- The rotor core of a small brushless motor is a stack of these. It carries the magnets' flux and passes 3.8 N m, reversing, to the shaft.
- Datum: shaft axis, with the shaft's keyway along +x.
- Shaft: seat 15.03 across, keyway 3 wide with its floor 6.1 from the axis.
- Magnets: two rows one behind the other, each on 21 mm of core. Eight a row at 45°, inner radius 11.45, each spanning 41.5°, 1.2 thick at the edges. They are glued on and must be placed evenly.
- The rear row stands 7.5° round from the front row, for smooth running.
- Core length 42 mm in all; up to 4500 rpm, magnets near 100 °C.
- Quantity: 12,000 motors a year with 120 sheets each, 1.44 million in all.

At 1.44 million a year this is work for a progressive die, in 0.35 mm M270-35A strip with bonding varnish. Every feature comes with the punch.

The outside is 22.9 mm, to suit the magnets' inner radius. Neighbouring magnets leave 3.5°, or 0.70 mm, between them. Eight ribs 0.6 mm wide and 0.5 mm high stand there and space the magnets, well below their 1.2 mm edges.

The bore is 15.08 mm, which leaves 0.05 mm for retaining compound. A tab 2.9 mm wide enters the keyway and stops 0.2 mm above its floor. At 3.8 N m the tabs of the whole core press on the keyway with about 17 MPa.

The tab stands 3.75° off a pole's centre. Sixty sheets one way up and sixty turned over put the two rows 7.5° apart, so one die makes both halves.

The model, in CadQuery:

```python
"""Rotor sheet. The key tab looks along +x, half the stagger off a pole: the second stack is turned over."""

import cadquery as cq

CORE_SEAT_D = 15
RELIEF_DEPTH = 0.2
TAB_W, TAB_DEPTH, TAB_PLAY = 3, 1.4, 0.1  # the keyway for the rotor sheets
SHEET_T = 0.35
SLOT_R = 0.3
POLES, STAGGER, CORE_D, CORE_BORE, RIB_W, RIB_H = 8, 7.5, 22.9, 15.08, 0.6, 0.5

ribs = (
    cq.Workplane("XY")
    .polarArray(CORE_D / 2, STAGGER / 2 + 180 / POLES, 360, POLES)
    .rect(2 * RIB_H, RIB_W)
    .extrude(SHEET_T)
    .edges("|Z")
    .fillet(SHEET_T / 2)
)

tab = (
    cq.Workplane("XY")
    .center(CORE_SEAT_D / 2, 0)
    .rect(2 * (TAB_DEPTH - RELIEF_DEPTH), TAB_W - TAB_PLAY)
    .extrude(SHEET_T)
    .edges("|Z")
    .fillet(SLOT_R)
)

sheet = (
    cq.Workplane("XY")
    .circle(CORE_D / 2)
    .circle(CORE_BORE / 2)
    .extrude(SHEET_T)
    .union(ribs)
    .union(tab)
)

result = sheet
```
